A gearmotor whirls an unbalanced arm at 12 to 18 turns a second, and this part joins the two. Distances are from the motor's face, along the shaft.

The shaft is 6 mm with a flat 2.5 mm from its axis, and ends at 21 mm. A fixed plate reaches to 6 mm. The arm's flat face lies at 14 mm; two M3 screws through it sit 6.3 mm either side of the axis and reach 4.5 mm beyond that face. They lie square to the direction of the flat.

A Hall switch has to count turns. Its near face is 10.7 mm from the axis, at 10.5 mm, and it needs a 4 × 2 mm magnet passing by.

Torque is 0.045 N m, with peaks of 0.25 N m, and the unbalance pulls sideways with about 8 N. An M3 × 6 set screw is in stock. It runs outdoors, two a year.

The hub has to run true on the shaft and hold small threads under vibration. Free-cutting brass does both, and does not disturb the magnet. It is turned from bar and its bore reamed to 6 mm; the cross holes follow on the mill.

It is 7 mm thick, which fills the space up to the arm and leaves 1 mm to the plate. The diameter is 19 mm: the arm's M3 holes then have 1.8 mm of metal toward the bore and 1.7 mm toward the rim, and the rim passes the Hall switch at 1.2 mm.

The set screw enters radially at mid-height and bears on the shaft's flat, so the torque does not rely on friction. Opposite it, the magnet is bonded in a 4.1 mm pocket, 0.3 mm below the rim, so it cannot rub. Both cross holes lie square to the arm's screws and miss them.

CAD program (build123d, mm):

```python
"""Weight hub. z = 0 is its face toward the plate, 7 mm from the motor's face; z runs toward the arm."""

from build123d import *

SHAFT_D = 6
HUB_D = 19
HUB_T = 7
HUB_HOLE_R = 6.3
HUB_EDGE = 0.3
MAGNET_D = 4
MAGNET_T = 2
MAGNET_SUNK = 2.3
GLUE = 0.1


def discs(plane, d, *centres):
    with BuildSketch(plane) as sketch:
        with Locations(*centres or [(0, 0)]):
            Circle(d / 2)
    return sketch.sketch


across = Plane.YZ.shift_origin((0, 0, HUB_T / 2))
with BuildPart() as hub:
    extrude(discs(Plane.XY, HUB_D), amount=HUB_T)
    Hole(SHAFT_D / 2)
    chamfer(hub.edges().filter_by(GeomType.CIRCLE), HUB_EDGE)
    with Locations((0, -HUB_HOLE_R), (0, HUB_HOLE_R)):
        Hole(3 / 2)
    extrude(discs(across, 3), amount=HUB_D, mode=Mode.SUBTRACT)
    extrude(discs(across.offset(MAGNET_SUNK - HUB_D / 2), MAGNET_D + GLUE), amount=-2 * MAGNET_T, mode=Mode.SUBTRACT)

result = hub.part
```
